By turning this hollow piece, a fitter moves a notched ring in and out and so sets the force of a brake's springs. Heights count from the ring's underside. The ring is 5 mm thick, with an octagonal hole 46.3 mm across flats and, in its top 2 mm, a round recess of 52.3 mm; the springs push it outward with up to 410 N. The neck screws into a housing with an M45 x 1.5 thread, 14.5 mm deep, whose face lies 0.5 mm below the ring at the normal setting. Further in, the housing's bore narrows to 42.4 mm and ends in a stop face 20.5 mm below the ring. From the normal setting, the ring must stop after 6 mm outward. A shaft of 32 mm turns inside. 3,000 a year.

The piece is a tube with a head, so I turn it from mild steel tube and mill the octagon. A 38 mm bore leaves 3 mm round the shaft.

The head, 52 mm across and 2 mm thick, lies in the ring's recess and takes the springs' push. The octagon under it, 46 mm across flats, takes the turning. The thinnest section beside the thread, at a 42.7 mm relief, has 298 mm², so 410 N stresses it by only 1.4 MPa.

The threaded stem reaches 13 mm down. With the ring 6 mm out, 5 mm of full thread is still engaged, a little over three turns.

A tail of 42 mm passes the narrow bore and carries a groove for a snap ring, 26.5 mm down. That is 6 mm beyond the stop face, which gives the travel asked for. The wall under the groove is 1.25 mm, enough for a stop that is only touched by hand.

CAD program (CadQuery, mm):

```python
"""Threaded neck."""

import math

import cadquery as cq

edge = 0.5  # chamfer on turned edges
housing_h = 36
boss_h = 7
land_z = 23
neck_d, neck_bore, neck_head = 52, 38, 2  # thickness of the head
drive_af = 46
drive_d = 49
stem_d = 45
stem_length = 13
relief_d = 42.7
relief_w = 3
tail_d = 42
tail_end = 4
snap_d = 40.5
snap_groove = 1.6
ring_t = 5
ring_in, ring_out = 0.5, 6  # its travel from the rated setting
boss_z = housing_h + boss_h
snap_depth = boss_z + ring_in - land_z + ring_out
tail_length = snap_depth + tail_end

bore, tail, stem, relief, drive, head = (d / 2 for d in (neck_bore, tail_d, stem_d, relief_d, drive_d, neck_d))
drive_h = ring_t - neck_head

body = (
    cq.Workplane("XZ")
    .polyline([
        (bore, -tail_length), (tail - edge, -tail_length), (tail, edge - tail_length),
        (tail, -stem_length), (stem, stem - tail - stem_length),
        (stem, -relief_w), (relief, -relief_w), (relief, 0), (drive, 0), (drive, drive_h), (head, drive_h),
        (head, ring_t), (bore + 1, ring_t), (bore, ring_t - 1),
    ])
    .close()
    .revolve(360, (0, 0, 0), (0, 1, 0))
)

groove = (
    cq.Workplane("XY", origin=(0, 0, -snap_depth - snap_groove))
    .circle(tail_d / 2)
    .circle(snap_d / 2)
    .extrude(snap_groove)
)

corner_r = drive_af / 2 / math.cos(math.pi / 8)
corners = [
    (corner_r * math.cos(math.radians(22.5 + 45 * i)), corner_r * math.sin(math.radians(22.5 + 45 * i)))
    for i in range(8)
]
drive_flats = cq.Workplane("XY").circle(head).polyline(corners).close().extrude(drive_h)

result = body.cut(groove).cut(drive_flats)
```
